Please design the cross-piece that ends three motions in a breaker mechanism. It spans two steel side plates, each 1.5 mm thick, with inner faces 24 mm apart, and should also help to hold them together. The nearest edge of each plate is 4.0 mm from the piece's axis. You choose the holes.

Measured from mid-span, the handle's two legs bear on it between 10.7 and 11.9 mm out on each side, with 325 N in total when someone shoves the handle. A 2 mm lever strikes it at the centre on every trip, and two links strike it 1.1 to 2.3 mm either side. Nobody has measured those blows yet. Edges that touch it will be cut to suit your design. Life is 10,000 operations; quantity is 100,000 a year.

A round pin gives all three neighbours the same contact whatever their angle, and riveting its ends ties the plates together without screws. C10C is soft enough to cold head and rivet, and zinc plating protects it.

The middle is 6 mm in diameter and 24 mm long, so its shoulders set the plates' spacing. The tails step down to 4.5 mm. With the plate edge 4.0 mm from the axis, that leaves a web of 1.7 mm, a little more than the plate's thickness; a 6 mm hole would leave only 1 mm. The closed heads are 5.5 mm across and 0.5 mm high.

The handle's load falls close to the plates, so it mostly shears the tails: 325/2 over 15.9 mm² is 10 MPa. The blows at mid-span bend the pin instead, and only an endurance test will settle those.

The model, in CadQuery:

```python
"""Stop pin."""

import cadquery as cq

FRAME_HALF = 12
FRAME_T = 1.5
STOP_D = 6
STOP_TAIL = 4.5
HEAD_OVER = 1
HEAD_H = 0.5

half = FRAME_HALF
t = FRAME_T
d = STOP_D
tail = STOP_TAIL

out, head = half + t, tail + HEAD_OVER

result = (
    cq.Workplane("XY")
    .circle(d / 2)
    .extrude(half, both=True)
    .faces(">Z")
    .workplane(origin=(0, 0, 0))
    .circle(tail / 2)
    .extrude(t)
    .faces(">Z")
    .workplane(origin=(0, 0, 0))
    .circle(head / 2)
    .extrude(HEAD_H)
    .faces("<Z")
    .workplane(origin=(0, 0, 0))
    .circle(tail / 2)
    .extrude(t)
    .faces("<Z")
    .workplane(origin=(0, 0, 0))
    .circle(head / 2)
    .extrude(HEAD_H)
)
```
